- Keeps a shaft seal in its bore, on the wet side of a swimming robot's fin drive.
- Datum: the outer face of the bearing cover, which is 21 mm across.
- The seal lies flush with that face in a 10 mm bore. The cover has four M2 threads, 4.4 mm deep, on a 15 mm circle.
- A 5 mm shaft passes through the middle and turns ±45°.
- The fin's root sweeps past 3.4 mm above the datum. Everything, fasteners included, must stay below it.
- Load: 11.8 kPa of water from outside, and the seal's push when it is fitted.
- Pool water. The cap comes off whenever the seal is changed.
- Ten a year.

Height decides this part. Pan heads on M2 screws stand 1.6 mm high, so a 1.2 mm disc brings the stack to 2.8 mm and leaves 0.6 mm under the moving fin.

The disc is 20 mm across, just inside the cover's edge. Its four holes are 2.4 mm on the 15 mm circle, which leaves 1.3 mm of metal to the rim and as much between each hole and the seal's bore.

The 5.5 mm centre hole clears the shaft by 0.25 mm all round. It never touches the shaft, yet covers nearly the whole face of the seal. The outer edge has a 0.4 mm chamfer.

The loads are tiny, so aluminium 6061-T6 is ample. The cap is turned from bar: the seat is faced first, the disc is parted off, and the holes are drilled in a jig.

CAD program (FreeCAD, mm):

```python
"""Seal cap."""

import math
import FreeCAD as App
import Part
from FreeCAD import Vector

CAP_D = 20
CAP_T = 1.2
CAP_PCD = 15
CAP_BORE = 5.5
CLEAR = {1.4: 1.6, 1.6: 1.8, 2: 2.4, 2.5: 2.9, 3: 3.4}  # clearance holes by thread
EDGE = 0.4  # chamfers and lead-ins


def ring_of(count, d, z, start=0):
    return [Vector(d / 2 * math.cos(a), d / 2 * math.sin(a), z) for a in (math.radians(start + 360 * k / count) for k in range(count))]


cap = Part.makeCylinder(CAP_D / 2, CAP_T)
cap = cap.makeChamfer(EDGE, [e for e in cap.Edges if abs(e.CenterOfMass.z - CAP_T) < 1e-6])

holes = [Part.makeCylinder(CAP_BORE / 2, CAP_T + 2, Vector(0, 0, -1))]
for p in ring_of(4, CAP_PCD, -1):
    holes.append(Part.makeCylinder(CLEAR[2] / 2, CAP_T + 2, p))
cap = cap.cut(holes)

result = cap
Part.show(result)
```
